- Forms a rounded corner of an indoor robot's skirt, and holds a radar that must see people through it.
- Datum: centre of the corner's quarter circle, at the foot. Outer radius 48; height 120, between floor plate and deck.
- A 1.5 mm sheet panel meets it square at 0° and at 90°. The panels have flanges at top and bottom, and their edges need backing.
- Fixing points, radius 41.5 at 10° and 80°: from below, 3.5 mm tapping screws reaching 16 deep; from above, 3 mm pegs 5 long.
- Radar, 24 GHz: body 26 x 26 x 12, upright ears 57 long and 5 thick, holes 48 apart for 2.9 x 13 tapping screws. It faces outward at 45°, centred at height 86.
- 80 a year; tooling money is scarce.

Metal would blind the radar, and a mould is hard to justify for 80 a year, so the post is printed in PETG, standing up. Everything that overhangs is sloped so that it needs no support.

The wall is 5 mm. In front of the antennas it thins to 3.7, which is about half a wave at 24 GHz in PETG, where the wall reflects least. That window is 32 wide, and its roof slopes at 45°.

Two pads above and below the window make a flat seat 38 from the axis. Their pilot holes are 8.5 deep for screws that reach 8, and 1.5 mm of skin stays outside.

Two 9 mm bosses carry the fixings. Each bore is a 2.8 mm pilot with a 3.8 mm socket, 6 deep, at both ends. At the top the socket takes the peg.

A tongue 8 mm long stands behind each panel's edge with 0.2 mm of play. Its ends slope and stop short of the flanges.

The model, in build123d:

```python
"""Corner post."""

import math
from build123d import *

CORNER_R = 48
SKIRT_H = 120
SHEET_T = 1.5
POST_WALL, TONGUE_L, TONGUE_GAP, TONGUE_Z = 5, 8, 0.2, 4
BOSS_D = 9
BOSS_IN = 6.5
BOSS_BLEND = 1.5
BOSS_ANGLE = 10
POST_PILOT = 2.8
POST_SOCKET = (3.8, 6)
RADAR_HOLES = 48
RADAR_PILOT = (2.3, 8.5)
RADAR_R, RADAR_Z, RADAR_PAD = 38, 86, (30, 60)  # its seat, from the post's axis and foot
RADOME, RADOME_T = (32, 38), 3.7  # the solid wall before its antennas is half a wave thick at 24 GHz
LEAD_IN = 0.5
ON_FLOOR = (Align.CENTER, Align.CENTER, Align.MIN)
HANGING = (Align.CENTER, Align.CENTER, Align.MAX)


def pair(pitch, centre=(0, 0)):
    return [(centre[0] + s * pitch / 2, centre[1]) for s in (-1, 1)]


def polar(radius, angle):
    return radius * math.cos(math.radians(angle)), radius * math.sin(math.radians(angle))


def frame(origin, x_dir, z_dir):
    return Plane(origin, x_dir, z_dir).location


CORNER_BOSSES = [polar(CORNER_R - BOSS_IN, a) for a in (BOSS_ANGLE, 90 - BOSS_ANGLE)]
RADAR_SEAT = Rot(0, 0, 45) * frame((RADAR_R, 0, RADAR_Z), (0, 0, 1), (-1, 0, 0))


def half_section(*points):
    """The (radius, z) outline of a turned piece, ready to revolve."""
    with BuildSketch(Plane.XZ) as section:
        Polygon(*points, align=None)
    return section.sketch


def add_tongue(origin, along, inward):
    """Adds the strip that backs a panel's edge, between its flanges; its ends slope so that it prints without support."""
    root = Vector(*origin, 0) + Vector(*inward) * (SHEET_T + TONGUE_GAP)
    with BuildSketch(Plane(root, along, Vector(*along).cross(Vector(0, 0, 1)))) as side:
        Polygon((0, TONGUE_Z), (TONGUE_L, TONGUE_Z + TONGUE_L), (TONGUE_L, SKIRT_H - TONGUE_Z - TONGUE_L), (0, SKIRT_H - TONGUE_Z), align=None)
    extrude(side.sketch, amount=POST_WALL - SHEET_T - TONGUE_GAP, dir=inward)


def post_bore():
    """A pilot for the screw from below, with a socket at either end; the upper one takes the deck's peg."""
    pilot, socket_r, depth = POST_PILOT / 2, POST_SOCKET[0] / 2, POST_SOCKET[1]
    lower = [(0, 0), (socket_r + LEAD_IN, 0), (socket_r, LEAD_IN), (socket_r, depth), (pilot, depth + socket_r - pilot)]
    with BuildPart() as bore:
        revolve(half_section(*lower, *[(r, SKIRT_H - z) for r, z in reversed(lower)]))
    return bore.part


def radar_room():
    """The air between a radar and its post's wall; its roof slopes so that it prints without support."""
    half, reach = RADOME[1] / 2, CORNER_R - RADAR_R
    with BuildPart() as room:
        with BuildSketch(Plane.XZ.rotated((0, 0, 45))):
            Polygon((0, RADAR_Z - half), (CORNER_R, RADAR_Z - half), (CORNER_R, RADAR_Z + half - reach), (0, RADAR_Z + half + RADAR_R), align=None)
        extrude(amount=RADOME[0] / 2, both=True)
        Cylinder(CORNER_R - RADOME_T, SKIRT_H, align=ON_FLOOR, mode=Mode.INTERSECT)
    return room.part


room = radar_room()
bore, wall, low, high = post_bore(), CORNER_R - POST_WALL, RADAR_Z - RADAR_PAD[1] / 2, RADAR_Z + RADAR_PAD[1] / 2
with BuildPart() as post:
    with BuildSketch() as section:
        Circle(CORNER_R)
        Circle(CORNER_R - POST_WALL, mode=Mode.SUBTRACT)
        Rectangle(CORNER_R, CORNER_R, align=(Align.MIN, Align.MIN), mode=Mode.INTERSECT)
        with Locations(*CORNER_BOSSES):
            Circle(BOSS_D / 2)
        fillet([v for v in section.vertices() if math.isclose(math.hypot(v.X, v.Y), CORNER_R - POST_WALL) and min(v.X, v.Y) > 1], BOSS_BLEND)
    extrude(amount=SKIRT_H)
    with Locations(*CORNER_BOSSES):
        add(bore, mode=Mode.SUBTRACT)
    add_tongue((CORNER_R, 0), (0, -1, 0), (-1, 0, 0))
    add_tongue((0, CORNER_R), (-1, 0, 0), (0, -1, 0))
    with BuildSketch(Plane.XZ.rotated((0, 0, 45))):
        Polygon((RADAR_R, low), (wall, low - wall + RADAR_R), (wall, high), (RADAR_R, high), align=None)  # the radar's seat, sloped to print
    extrude(amount=RADAR_PAD[0] / 2, both=True)
    add(room, mode=Mode.SUBTRACT)
    with Locations(*[RADAR_SEAT * Pos(*point) for point in pair(RADAR_HOLES)]):
        Cylinder(RADAR_PILOT[0] / 2, RADAR_PILOT[1], align=HANGING, mode=Mode.SUBTRACT)

result = post.part
```
